- Left wing panel of a survey drone; it carries the aileron and its servo.
- Datum: x forward, distances out from the centreline, heights from the chord plane.
- E205 section from 339 mm (x −36 to −205) to 578 mm (x −60 to −186). Both neighbours plug in with spigots 8 mm long.
- Two 6 mm carbon tubes run right through at x −76 and −94, height 2.6.
- Aileron along the whole panel, ±20°. Hinge line: x −153.5 at the inner end, −147 at the outer, height 2.6. Four leaves, 25 x 20 x 0.4 mm, centred 22, 87, 152 and 217 mm from the inner end, each half crossed by a 2 x 4 mm pin.
- Servo 23 x 12 x 22.5 mm, lugs 32 mm, lying flat, shaft 30 mm ahead of the hinge and parallel to it, top of the case 35 mm from the inner end; changed from below, under a 1.2 mm cover.
- Lift at 4 g: 20 N, 145 mm outside the inner joint.
- Yearly need: 100.

At the inner joint the moment is 20 N x 0.145 m = 2.9 N·m. The two tubes take it at about 85 MPa each, so the nylon only has to hold its shape and pass the air loads in.

I sinter PA12 with 0.8 mm skins. Sleeves and webs carry the tubes over the full length, in 6.3 mm bores. Both ends thicken to 1.4 mm collars round the neighbours' spigots.

A 1.2 mm wall closes the panel ahead of the aileron. The leaf slots are 0.7 mm wide, which leaves 0.15 mm of epoxy on each side, and flare at the mouth. Glue alone could peel, so each pin sits in a 5 mm post from skin to skin, in a blind hole that opens at the top.

The servo's pocket opens downward, with solid walls round case and lugs, a groove for the lead and room for the swinging arm. The cover lies in a recess over it, on two 1.7 mm pilot holes.

The model, in build123d:

```python
"""Left outer wing.

It is drawn as the right one, with x forward, y up and z out from the centreline, and mirrored at the end: in the result y points down.
"""

import math
from bisect import bisect
from functools import cache
from build123d import *

SKIN, WEB, WALL = 0.8, 0.8, 1.0  # skins, webs, walls round the tubes and hinge leaves
RIB = 1.2
LAP = 8
FIT, LEAD_IN = 0.3, 0.4  # play of a printed bore or pocket; chamfer at its mouth
STATIONS = [0, 1.1, 4, 11, 21.5, 34, 48, 63, 82, 100]
E205 = ((0, 1.6, 3.4, 5.8, 7.6, 8.2, 7.4, 5.5, 2.8, 0), (0, -1.0, -1.7, -2.3, -2.4, -2.2, -1.8, -1.3, -0.7, 0))
EDGE = 1.0  # trailing edges are blunt
ROOT = 120
MIDDLE = 339
OUTER = 578
WING_PLAN = [(ROOT, -14, -223), (OUTER, -60, -186)]
TUBE_X = (-76, -94)
TUBE_Y = 2.6
TUBE = (6, 4, 400)
OUTER_WEBS = [(-100, -128)]
LAP_PLANS = {MIDDLE: WING_PLAN, OUTER: [(span, *WING_PLAN[1][1:]) for span in (ROOT, OUTER)]}  # the tip's lap runs parallel, so that it slides in
COLLAR = 1.4  # wall of the outer wing round the spigots
LINK_DISH = (-133, 385, 13, 1.2)
HINGE_GAP = 1.0
LEAF = (25, 0.4, 20)  # chord, thickness, span
AILERON_LEAVES = (22, 87, 152, 217)
LEAF_PIN, PIN_PITCH, PIN_POST = (2, 4), 14, 5  # an ISO 2338 pin crosses each half of a leaf, in a post from skin to skin
SERVO = (23, 12, 22.5)
SERVO_X = 5.5
SERVO_LUGS = 32
LUG_Z = (-4.5, -2.3)
GEAR_HEAD = 4.5
ARM_Z = (6.5, 8.3)
SERVO_FRONT, LEAD_Z, LEAD_WAY = SERVO_X + SERVO[0] / 2, -19, 5  # the lead leaves the case's front end
COVER_THICK = 1.2
COVER_EARS, COVER_EARS_Z, COVER_PITCH, COVER_SCREW_Z = (35, 9.5), -6, 29.5, -8
AILERON_HINGE = Location((-153.5, 2.6, MIDDLE), (0, 1.5, 0))
WING_SERVO_AT = (30, 1, 35)  # from the aileron's hinge
WING_SERVO = AILERON_HINGE * Pos(*WING_SERVO_AT)
HANGING = (Align.CENTER, Align.CENTER, Align.MAX)


def block(xs, ys, zs):
    return Solid.make_box(*(abs(b - a) for a, b in (xs, ys, zs)), Plane((min(xs), min(ys), min(zs))))


def about(size, centre=0):
    return centre - size / 2, centre + size / 2


def flare(place, *size):
    """The lead-in of a bore (one size) or a pocket (two) that runs down from a place."""
    outline = Wire.make_rect if len(size) == 2 else lambda d, plane: Wire.make_circle(d / 2, plane)
    return place * Solid.make_loft([outline(*(s + 2 * (LEAD_IN + z) for s in size), Plane.XY.offset(z)) for z in (-LEAD_IN - 0.1, 0)], ruled=True)


def glide(xs, ys, x):
    """A smooth curve through the points of a table."""
    rates = [(b - a) / (q - p) for a, b, p, q in zip(ys, ys[1:], xs, xs[1:])]
    slopes = [rates[0], *((p * (c - b) + q * (b - a)) / (c - a) for p, q, a, b, c in zip(rates, rates[1:], xs, xs[1:], xs[2:])), rates[-1]]
    k = min(max(bisect(xs, x) - 1, 0), len(xs) - 2)
    h = xs[k + 1] - xs[k]
    t = (x - xs[k]) / h
    return (1 - t) ** 2 * ((1 + 2 * t) * ys[k] + t * h * slopes[k]) + t * t * ((3 - 2 * t) * ys[k + 1] + (t - 1) * h * slopes[k + 1])


def inward(curve, x, wall, step=0.01):
    return curve(x) - wall * math.hypot(1, (curve(x + step) - curve(x)) / step)


def edges_at(plan, span):
    (s0, *inner), (s1, *outer) = plan
    return [a + (b - a) * (span - s0) / (s1 - s0) for a, b in zip(inner, outer)]


def aerofoil(foil, lead, trail, wall=0):
    """Points from the upper trailing edge round the nose to the lower one; with a wall, those of the room inside."""
    chord, roots = lead - trail, [math.sqrt(u / 100) for u in STATIONS]
    upper, lower = [lambda d, ys=ys, s=s: glide(roots, ys, math.sqrt(d / chord)) * chord / 100 + s * EDGE / 2 * d / chord for ys, s in zip(foil, (1, -1))]
    first, last = 2 * wall, chord
    while wall and upper(last) - lower(last) < 2 * wall + EDGE:
        last -= 0.05
    back = [first + (last - first) * (1 - math.cos(math.radians(12 * k))) / (1 - math.cos(math.radians(144))) for k in range(13)]
    top = [(lead - d, inward(upper, d, wall)) for d in back]
    low = [(lead - d, inward(lower, d, -wall)) for d in back]
    return top[:0:-1] + [(top[0][0], (top[0][1] + low[0][1]) / 2)] + low[1:]


def ring(points):
    return Wire([Edge.make_spline(points, parameters=list(range(len(points)))), Edge.make_line(points[-1], points[0])])


def section(foil, plan, span, wall=0):
    return ring([(x, y, span) for x, y in aerofoil(foil, *edges_at(plan, span), wall)])


def panel(foil, plan, start, end, wall=0):
    return Solid.make_loft([section(foil, plan, span, wall) for span in (start, end)], ruled=True)


def behind(hinge, distance):
    """All that lies further than this behind a hinge line."""
    return hinge * block((-90, -distance), (-25, 25), (-20, 320))


def between(start, end):
    return block((-520, 10), (-40, 40), (start, end))


def surface_gap(hinge, start, end, wall=0):
    """The cut-out for a control surface; with a wall."""
    return behind(hinge, -HINGE_GAP / 2 - wall) & between(start - wall, end + wall)


def leaves(hinge, spans):
    """Slots for the hinge leaves and their epoxy: flared at the mouth, and open at the back, so that a blade pushes the powder through."""
    chord, thick, span = LEAF
    end, half, mouth = chord / 2 + 1, (thick + FIT) / 2, HINGE_GAP / 2 + LEAD_IN
    with BuildPart() as slots:
        with BuildSketch(*[Plane(hinge).offset(z) for z in spans]):
            Rectangle(2 * end, 2 * half)
            Polygon((-mouth - half, 0), (0, -mouth - half), (mouth + half, 0), (0, mouth + half), align=None)
        extrude(amount=span / 2 + FIT, both=True)
    return slots.solids()


def pin_places(hinge, spans):
    return [hinge * Location((x, 0, z), (-90, 0, 0)) for z in spans for x in about(PIN_PITCH)]


def pin_holes(hinge, spans):
    """Blind, from one skin through the slot; the epoxy that wells up in them shows that the slot is full."""
    return [place * Solid.make_cylinder((LEAF_PIN[0] + FIT) / 2, 12, Plane.XY.offset(-LEAF_PIN[1] / 2)) for place in pin_places(hinge, spans)]


def leaf_pads(hinge, spans, wall):
    pads = [hinge * block(about(LEAF[0] + FIT), about(LEAF[1] + FIT + 2 * wall), about(LEAF[2] + 2 * FIT + 2 * wall, z)) for z in spans]
    return pads + [place * Solid.make_cylinder(PIN_POST / 2, 24, Plane.XY.offset(-12)) for place in pin_places(hinge, spans)]


def webs(lines, start, end, thick=WEB + 0.1):
    """Straight webs from the lower skin to the upper."""
    with BuildPart() as sheets:
        with BuildSketch(Plane.XY.offset(start)):
            for below, above in lines:
                with Locations(((below + above) / 2, 6)):
                    Rectangle(thick, 45, rotation=math.degrees(math.atan2(below - above, 24)))
        extrude(amount=end - start)
    return sheets.part


def dish(x, span, d, depth, wall=0):
    """A shallow dimple in the wing's underside; with a wall, the skin behind it."""
    lead, trail = edges_at(WING_PLAN, span)
    skin = glide([math.sqrt(u / 100) for u in STATIONS], E205[1], math.sqrt((lead - x) / (lead - trail))) * (lead - trail) / 100 - EDGE / 2 * (lead - x) / (lead - trail)
    radius = (d * d / 4 + depth * depth) / (2 * depth)
    return Pos(x, skin + depth - radius, span) * Solid.make_sphere(radius + wall)


def mouths(xs, y, d, span, way):
    """Lead-ins of the bores in a panel's inner (-1) or outer (1) end."""
    return [flare(Location((x, y, span), (90 - 90 * way, 0, 0)), d) for x in xs]


def bores(xs, y, d, start, end):
    return [Solid.make_cylinder(d / 2, end - start, Plane((x, y, start))) for x in xs]


COVER_SCREWS = [Location((x, -SERVO[1] / 2 - COVER_THICK, COVER_SCREW_Z), (90, 0, 0)) for x in about(COVER_PITCH, SERVO_X)]


def cover_outline(grow=0):
    """Over the servo's side and its gear head, on the servo's XZ."""
    aft, front, depth = SERVO_FRONT - SERVO[0] - 1, SERVO_FRONT + 2, SERVO[2] + 1
    with BuildSketch(Plane.XZ) as outline:
        Polygon((aft, -depth), (front, -depth), (front, 1), (10, 1), (10, GEAR_HEAD + 1.2), (aft, GEAR_HEAD + 1.2), align=None)
        with Locations((SERVO_X, COVER_EARS_Z)):
            Rectangle(*COVER_EARS)
        if grow:
            offset(amount=grow, kind=Kind.INTERSECTION)
    return outline.sketch


@cache
def make_right_outer_wing():
    side = SERVO[1] / 2
    pocket = [block(about(SERVO[0] + FIT, SERVO_X), (-12, side), (-SERVO[2] - FIT, FIT)),
              block(about(SERVO_LUGS + FIT, SERVO_X), (-12, side), (LUG_Z[0] - 0.1, LUG_Z[1] + 0.1)),
              block((-side - 0.15, 9.6), (-12, side), (0, GEAR_HEAD + FIT)),
              block((-8, 8), (-12, 4.2), (GEAR_HEAD, ARM_Z[1] + 2.2)),
              block((0, SERVO_FRONT + 1.7), (-12, 0), about(LEAD_WAY, LEAD_Z)),  # the lead slides in by this groove, and leaves with its plug by the window
              block((12, SERVO_FRONT + 6), about(LEAD_WAY + 2), (-SERVO[2] - 5, LEAD_Z + LEAD_WAY / 2)),
              flare(Location((SERVO_X, -side, -SERVO[2] / 2), (90, 0, 0)), SERVO[0] + FIT, SERVO[2] + 2 * FIT)]
    with BuildPart() as wing:
        add(panel(E205, WING_PLAN, MIDDLE, OUTER))
        with BuildPart(mode=Mode.SUBTRACT):  # cells
            add([panel(E205, WING_PLAN, MIDDLE + LAP + 2, OUTER - LAP - 2, SKIN), *(panel(E205, plan, *about(2 * LAP + 6, seam), COLLAR) for seam, plan in LAP_PLANS.items())])
            add([webs(zip(TUBE_X, TUBE_X), MIDDLE - 2, OUTER + 2), webs(OUTER_WEBS, MIDDLE + 55, OUTER - LAP - 1)], mode=Mode.SUBTRACT)
            add(bores(TUBE_X, TUBE_Y, TUBE[0] + FIT + 2 * WALL, MIDDLE - 2, OUTER + 2), mode=Mode.SUBTRACT)
            add([surface_gap(AILERON_HINGE, MIDDLE - 1, OUTER + 1, RIB), *leaf_pads(AILERON_HINGE, AILERON_LEAVES, WALL), dish(*LINK_DISH, SKIN)], mode=Mode.SUBTRACT)
            add([WING_SERVO * block(about(SERVO[0] + 6, SERVO_X + 0.5), (-12, 12), (-SERVO[2] - 2.5, ARM_Z[1] + 3.5)),
                 WING_SERVO * block(about(COVER_EARS[0] + 3, SERVO_X), (-12, 12), about(COVER_EARS[1] + 3, COVER_EARS_Z)),
                 WING_SERVO * block((-9.5, 9.5), (-12, 12), (GEAR_HEAD - RIB, ARM_Z[1] + 3.5))], mode=Mode.SUBTRACT)
        add([surface_gap(AILERON_HINGE, MIDDLE - 1, OUTER + 1), *leaves(AILERON_HINGE, AILERON_LEAVES)], mode=Mode.SUBTRACT)
        add([*bores(TUBE_X, TUBE_Y, TUBE[0] + FIT, MIDDLE - 1, OUTER + 1), *(WING_SERVO * cut for cut in pocket)], mode=Mode.SUBTRACT)
        add([*mouths(TUBE_X, TUBE_Y, TUBE[0] + FIT, MIDDLE, -1), dish(*LINK_DISH), *pin_holes(AILERON_HINGE, AILERON_LEAVES)], mode=Mode.SUBTRACT)
        extrude(WING_SERVO * Pos(0, -side, 0) * cover_outline(0.15), amount=4, mode=Mode.SUBTRACT)
        with Locations(*[WING_SERVO * place for place in COVER_SCREWS]):
            Cylinder(0.85, 10.5, align=HANGING, mode=Mode.SUBTRACT)
    return wing.part


part = make_right_outer_wing()

with BuildPart() as left:
    add(part)
    mirror(about=Plane.XZ, mode=Mode.REPLACE)

result = left.part
```
